At the end of each index, a swinging plate in a dividing head is slowed by a hydraulic shock absorber. A small roller on the plate meets the absorber's plunger. This pin carries the roller.

Measured rearward from the plate's rear face:
- Plate: 8 mm thick, with a 10 mm hole for the pin, 44.9 mm from the spindle axis.
- Absorber axis: at 9 mm. The roller must be centred on it.
- Roller: 16 mm outside, 7.8 mm wide. It is a needle roller without an inner ring, for a 7 mm journal.
- Ratchet plate: 36 mm radius about the spindle, between 1 and 13 mm.
- Housing cover: at 24 mm.
- Each stop feeds 14 J (55 N m over 0.25 rad) into 11 mm of absorber stroke, across the pin.
- The roller must turn freely and stay on for one million stops, in grease.

Make 300 a year.

The needles run directly on this pin, so the journal has to be as hard as a bearing ring. The pin is turned in 16MnCr5, case-hardened and ground.

It has three steps. A 10 mm shank presses into the full 8 mm of the plate. A 12 mm collar seats on the plate and holds the roller 5.1 mm off it, which centres the roller on the absorber at 9 mm. The collar stays 2.9 mm clear of the ratchet plate. Then comes the 7 mm journal, with a groove down to 5 mm for a retaining clip. Collar and clip leave the roller 0.2 mm of side play.

The mean stopping force is 14 J / 0.011 m = 1,270 N. It acts 3.9 mm from the collar, where the journal is weakest: 1,270 x 3.9 / (π x 7³ / 32) = 147 MPa. The clip's groove lies outside the roller, so this bending does not reach it.

The part in FreeCAD (millimetres):

```python
"""Striker pin. z runs rearward from the front face of the plate (the carrier), whose rear face is z = 8.

The _AT stations count from a plane 40 behind that rear face.
"""

import FreeCAD as App
import Part
from FreeCAD import Vector

TIGHT = 0.03
END_FLOAT = 0.1
CARRIER_AT = -48
CARRIER_T = 8
PIVOT_SHANK = 10
ABSORBER_AT = -31
STRIKER_D = 12
STRIKER_ROLLER, CLIP = (7, 16, 7.8), (5, 11, 0.7)  # RSTO5 and DIN 6799
STRIKER_AT = ABSORBER_AT - STRIKER_ROLLER[2] / 2
CLIP_AT = STRIKER_AT + STRIKER_ROLLER[2] + 2 * END_FLOAT

CLIP_GROOVE = (CLIP_AT - CARRIER_AT, CLIP[2] + 0.1)


def ring(bore, outside, width, z):
    outer = Part.makeCylinder(outside / 2, width, Vector(0, 0, z))
    return outer.cut(Part.makeCylinder(bore / 2, width, Vector(0, 0, z)))


z, width = CLIP_GROOVE
shoulder = STRIKER_AT - CARRIER_AT
top = z + 2.5

shank = Part.makeCylinder((PIVOT_SHANK + TIGHT) / 2, CARRIER_T)
collar = Part.makeCylinder(STRIKER_D / 2, shoulder - CARRIER_T, Vector(0, 0, CARRIER_T))
journal = Part.makeCylinder(STRIKER_ROLLER[0] / 2, top - shoulder, Vector(0, 0, shoulder))
pin = shank.fuse([collar, journal]).removeSplitter()

ends = [e for e in pin.Edges if e.CenterOfMass.z < 0.01 or e.CenterOfMass.z > top - 0.01]
pin = pin.makeChamfer(0.5, ends)
pin = pin.cut(ring(CLIP[0], STRIKER_D, width, z))

result = pin
Part.show(result)
```
